A small walker hangs upright from this piece at the surface of its tank, with its feet just touching the floor. We need 20 a year.

Datum: the underside, midway between two pins of 0.8 mm shank and 2 mm head. The pins stand 7 mm apart across the walker, pass down through the float and hold it on a silicone block 12 mm wide.

The float carries 1.4 mN besides its own weight. Once wet, the meniscus adds a downward pull of up to 1.9 mN, and the top must still stand clear with the walker leaning 9° forward. A change of 0.1 mm in liquid level may shift its lift by no more than 0.13 mN. Against roll it must give at least 20 µN m a radian about its own middle. Nothing may reach more than 9 mm to either side, or the walker cannot turn among the electrodes. Culture medium, 37 °C.

The level limit caps the area and the roll limit asks for width, so the float is wide and shallow: 15.5 by 7.5 mm. That area lifts 1.14 mN a mm, or 0.11 mN for 0.1 mm of level. Its roll stiffness is 9.81 µN/mm³ × 7.5 × 15.5³ / 12, about 23 µN m a radian. A square of the same area would give about 11.

Load, own weight of 0.3 mN and meniscus make 3.6 mN, or 3.2 mm of draught. The lean dips the front edge by another 0.6 mm. Stock board 5 mm thick leaves about 1 mm above the liquid's level.

Closed-cell styrene foam takes up hardly any medium, and a knife cuts it without any mould. Two holes are pierced at 0.6 mm, so the foam closes on the 0.8 mm pins. The front edge lies 2.4 mm ahead of them.

The part in CadQuery (millimetres):

```python
"""Float. Origin: on its underside, midway between the pins."""

import cadquery as cq

LEG_PITCH = 7
GRIP = 0.2  # the foam is this tight on the pins, on the diameter
FLOAT_W = 15.5
FLOAT_D = 7.5
FLOAT_T = 5  # stock board; its top stands above the liquid
FLOAT_AHEAD = 2.4  # front edge, from the pins
PIN_D = 0.8
PIN_HOLE = PIN_D - GRIP
SIDES = (1, -1)  # left, right

result = (
    cq.Workplane("XY", origin=(0, -FLOAT_AHEAD, 0))
    .box(FLOAT_W, FLOAT_D, FLOAT_T, centered=(True, False, False))
    .faces(">Z")
    .workplane(origin=(0, 0, FLOAT_T))
    .pushPoints([(side * LEG_PITCH / 2, 0) for side in SIDES])
    .hole(PIN_HOLE)
)
```
